This part turns an open overhead trough for optical patch cords upward by 45°, carrying 55 N of cords that may not bend below 30 mm radius even when heaped to the rim; 10,000 are needed a year, to UL 94 V-0. Measured from the centre of the underside at each end face, it continues a duct 240 mm wide inside at the floor and 100 mm high, with 3 mm walls leaning out 1°, and a coupler clamps it on faces 14 mm outside the skin with four M6 T-screws, one 75.5 mm up each side and two below, 86 mm either side of centre. The screws' square heads, 17.5 to 18 mm wide and 4 to 4.5 mm thick, must not turn but must slide out toward the bend, and at mid-bend a cover's springy tab must hook onto each side and pull off by hand.

Cords at the rim set the bend: 100 mm of height plus their 30 mm gives a 130 mm radius at the underside. I injection mould trough and fixings as one piece in ABS V0, since 10,000 a year pays for a mould and bonded-on rails would add work.

Each screw gets a T-slot 19.5 mm wide with a 12 mm mouth, in which a square head jams after a few degrees. For the core's draft it narrows inward to 18.7 mm, which still passes an 18 mm head. Ribs behind the lips stop the head tipping.

A curved slot could not be cored, so the rails are straight and 44 mm long. Only the upper side jaw runs on round the bend, as a ledge that stiffens the rim.

At mid-bend a 12 × 10 mm window in each ledge lets the cover's tab down to a catch 3 mm proud. Its 20° ramp eases the tab on, and its 45° shoulder lets a hand pull it off.

The part in CadQuery (millimetres):

```python
"""Elbow. The origin is the centre of the underside at mid-bend, from where both legs rise at 22.5 degrees.
END_FACE has its own origin at the brief's datum, the centre of the underside at an end face."""

from math import cos, radians, sin, tan
import cadquery as cq

WIDTH = 240  # inside, at the floor
HEIGHT = 100  # underside to rim
WALL = 3
LEAN = 1  # degrees outward, as the duct's walls lean; it is also their draft
CORNER_R = 12  # inside, floor to wall
RIM_FOOT = 84  # from here up the wall's outside leans in, as the rim's draft
BEND = 45
BEND_R = 130  # at the underside; cords bend at 127 on the floor, at 40 when filled to 10 under the rim, and at 30 at the rim
LEG = 60  # straight, at each end
LEAD_IN = 0.6  # the cable face falls away by this at both ends, so that cords ride over the joint
LEAD_IN_LENGTH = 2
SLOT_WIDTH = 19.5
SLOT_MOUTH = 12
SLOT_DEPTH = 14  # skin to the outside of the lips
HEAD_ROOM = 5.5  # between lip and rib
SEAT_R = 0.3  # less than a head's side play, so that it lies flat on the lips
JAW = 2.5
RIB = 1.5
RIB_R = 0.6
SIDE_LIP = 2.5
UNDER_LIP = 3.5
SIDE_SLOT_Z = 75.5  # above the underside
UNDER_SLOT_X = 86
RAIL_LENGTH = 44  # the same under the floor
WINDOW_LENGTH = 12
WINDOW_WIDTH = 10
CATCH_LENGTH = 4
CATCH_PROUD = 3
CATCH_RAMP = 20  # degrees from the wall
CATCH_LAND = 1  # under the ramp
CATCH_SHOULDER = 45  # degrees from the wall, so that a hand pulls the cover off
DRAFT = 1
SLOT_DRAFT = 0.5  # along the leg
SHUT_OFF = 3  # the draft where steel shuts on steel, as in the windows
EDGE_R = 1
ROOT_R = 0.8
RAIL_HALF = SLOT_WIDTH / 2 + JAW
RAIL_FOOT = RAIL_HALF + SLOT_DEPTH * tan(radians(DRAFT))  # half the rail's width at the skin
BEND_AXIS = ((0, BEND_R), (-1, BEND_R))  # in the plane of any station


def inside_x(z):
    return WIDTH / 2 + (z - WALL) * tan(radians(LEAN))


def outside_x(z):
    return inside_x(min(z, RIM_FOOT)) + WALL - max(z - RIM_FOOT, 0) * tan(radians(DRAFT))


def station(angle, along=0):
    """The plane of the section, so many degrees round the bend from its middle, and so far along the leg."""
    c, s = cos(radians(angle)), sin(radians(angle))
    return cq.Plane((0, -BEND_R * s - along * c, BEND_R * (1 - c) + along * s), (1, 0, 0), (0, -c, s))


END_FACE = station(BEND / 2, LEG)
RAIL_START = station(BEND / 2, LEG - RAIL_LENGTH)
SIDE_SLOT = cq.Location((outside_x(SIDE_SLOT_Z), SIDE_SLOT_Z, 0), (0, 0, 1), -90 - LEAN)
UNDER_SLOT = cq.Location((UNDER_SLOT_X, 0, 0), (0, 0, 1), 180)


def rounded(*corners):
    """A closed outline through corners of (x, y, radius)."""
    points = [(x, y) for x, y, _ in corners]
    section = cq.Sketch().polygon([*points, points[0]])
    for x, y, radius in corners:
        if radius:
            corner = cq.selectors.NearestToPointSelector((x, y, 0))
            section = section.reset().vertices(corner).fillet(radius)
    return section.reset()


def placed(slot, corners):
    """Corners drawn at a slot, brought to their place in the section."""
    result = []
    for x, y, radius in corners:
        point = (slot * cq.Location((x, y, 0))).toTuple()[0]
        result.append((point[0], point[1], radius))
    return result


def trough(side, under):
    """Half the section: floor, wall and rim, with the corners of what stands on wall and floor."""
    return rounded(
        (0, WALL, 0),
        (inside_x(WALL), WALL, CORNER_R),
        (inside_x(HEIGHT), HEIGHT, EDGE_R),
        (outside_x(HEIGHT), HEIGHT, EDGE_R),
        *side,
        (outside_x(0), 0, CORNER_R + WALL),
        *under,
        (0, 0, 0),
    )


def rim_root():
    """Where the upper flank of the side rail meets the skin, which leans in above the rim's foot."""
    past = RAIL_FOOT - (RIM_FOOT - SIDE_SLOT_Z) / cos(radians(LEAN))
    flank, rim = tan(radians(DRAFT)), tan(radians(LEAN + DRAFT))
    y = -past * rim / (1 - flank * rim)
    return (-RAIL_FOOT + y * flank, y, ROOT_R)


def rail():
    """The outside of a pair of jaws, from the upper root to the lower one."""
    return [
        (-RAIL_FOOT, 0, ROOT_R),
        (-RAIL_HALF, SLOT_DEPTH, EDGE_R),
        (RAIL_HALF, SLOT_DEPTH, EDGE_R),
        (RAIL_FOOT, 0, ROOT_R),
    ]


def t_slot(lip):
    """The room between a pair of jaws, which narrows from the end face inward. A screw's head lies between lips and ribs."""
    side, mouth, seat = SLOT_WIDTH / 2, SLOT_MOUTH / 2, SLOT_DEPTH - lip
    rib_top = seat - HEAD_ROOM

    def lengthwise(low, high):
        return cq.selectors.BoxSelector((-SLOT_WIDTH, low, 1 - RAIL_LENGTH), (SLOT_WIDTH, high, -1))

    room = cq.Workplane("XY")
    for half, low, high in ((side, 0, rib_top - RIB), (side, rib_top, seat), (mouth, 1, SLOT_DEPTH + 1)):
        room = (
            room.moveTo(0, (low + high) / 2)
            .rect(2 * half, high - low)
            .extrude(-RAIL_LENGTH, taper=SLOT_DRAFT)
        )
    return (
        room.edges(lengthwise(-1, 1))
        .fillet(ROOT_R)
        .edges(lengthwise(rib_top - RIB - 1, rib_top + 1))
        .fillet(RIB_R)
        .edges(lengthwise(seat - 1, seat + 1))
        .fillet(SEAT_R)
    )


def bend_section():
    """The trough with its ledge: the upper jaw of the side slot, which runs from end to end."""
    side, mouth, seat = SLOT_WIDTH / 2, SLOT_MOUTH / 2, SLOT_DEPTH - SIDE_LIP
    lip_taper = (side - mouth) * tan(radians(DRAFT + LEAN))  # the draft inside its lip
    ledge = [
        rim_root(),
        (-RAIL_HALF, SLOT_DEPTH, EDGE_R),
        (-mouth, SLOT_DEPTH, 0),
        (-mouth, seat + lip_taper, SEAT_R),
        (-side, seat, SEAT_R),
        (-side, 0, ROOT_R),
    ]
    return trough(placed(SIDE_SLOT, ledge), [])


def end_section():
    """The trough with its rails, before the slots are cut."""
    return trough(placed(SIDE_SLOT, [rim_root(), *rail()[1:]]), placed(UNDER_SLOT, rail()))


def cable_way(wider=0):
    """Half the room inside the trough, drawn on past the rim."""
    top, floor = HEIGHT + WALL, WALL - wider
    return rounded(
        (0, floor, 0),
        (inside_x(floor) + wider, floor, CORNER_R + wider),
        (inside_x(top) + wider, top, 0),
        (0, top, 0),
    )


def window():
    """The room of the window: it follows the rim's face, and widens upward."""
    foot, height = outside_x(RIM_FOOT), (HEIGHT - RIM_FOOT) / 2
    far = foot - WALL / 2 + SLOT_DEPTH
    beside_rim = rounded(
        (outside_x(HEIGHT), HEIGHT, 0),  # the rim's face is drawn from its top, as in the trough
        (foot, RIM_FOOT, 0),
        (far, RIM_FOOT, 0),
        (far, HEIGHT, 0),
    )
    opening = (
        cq.Workplane("XY", origin=(foot, 0, RIM_FOOT - 1))
        .placeSketch(cq.Sketch().rect(2 * WINDOW_WIDTH, WINDOW_LENGTH).vertices().fillet(EDGE_R))
        .extrude(height, taper=-SHUT_OFF)
    )
    return (
        cq.Workplane(station(-BEND / 2))
        .placeSketch(beside_rim)
        .revolve(BEND, *BEND_AXIS)
        .intersect(opening)
    )


def catch():
    """A wedge rooted in the wall: shoulder, land and ramp. Its sides are drafted both ways from the tip."""
    tip, root = outside_x(RIM_FOOT) + CATCH_PROUD, outside_x(RIM_FOOT) - WALL / 2
    below, above = ((tip - root) / tan(radians(slope)) for slope in (CATCH_SHOULDER, CATCH_RAMP))
    land = (tip - CATCH_LAND * tan(radians(DRAFT)), RIM_FOOT + CATCH_LAND)
    sides = (
        cq.Workplane("XY", origin=(tip, 0, RIM_FOOT))
        .rect(2 * WINDOW_WIDTH, CATCH_LENGTH)
        .extrude(HEIGHT - RIM_FOOT, both=True, taper=DRAFT)
    )
    return (
        cq.Workplane("XZ")
        .polyline([(root, RIM_FOOT - below), (tip, RIM_FOOT), land, (root, land[1] + above)])
        .close()
        .extrude(CATCH_LENGTH, both=True)
        .intersect(sides)
    )


# Half of a straight leg, and its end with the rails
leg = cq.Workplane(station(BEND / 2)).placeSketch(bend_section()).extrude(LEG - RAIL_LENGTH)
leg = leg.union(cq.Workplane(RAIL_START).placeSketch(end_section()).extrude(RAIL_LENGTH))

# T-slots, open at both ends
for slot, lip in ((SIDE_SLOT, SIDE_LIP), (UNDER_SLOT, UNDER_LIP)):
    leg = leg.cut(t_slot(lip).val().moved(END_FACE.location * slot))

# Lead-in of the cable face
lead_in = (
    cq.Workplane(END_FACE)
    .placeSketch(
        cable_way(LEAD_IN),
        cable_way(-LEAD_IN).moved(cq.Location((0, 0, -2 * LEAD_IN_LENGTH))),
    )
    .loft(ruled=True)
)
leg = leg.cut(lead_in)

# The other leg, and the bend between the two
elbow = (
    cq.Workplane(station(-BEND / 2))
    .placeSketch(bend_section())
    .revolve(BEND, *BEND_AXIS)
    .union(leg)
    .union(leg.mirror("XZ"))
)

# Window and catch
elbow = elbow.cut(window()).union(catch())

# The other side, with the same window and catch
result = elbow.union(elbow.mirror("YZ"))
```
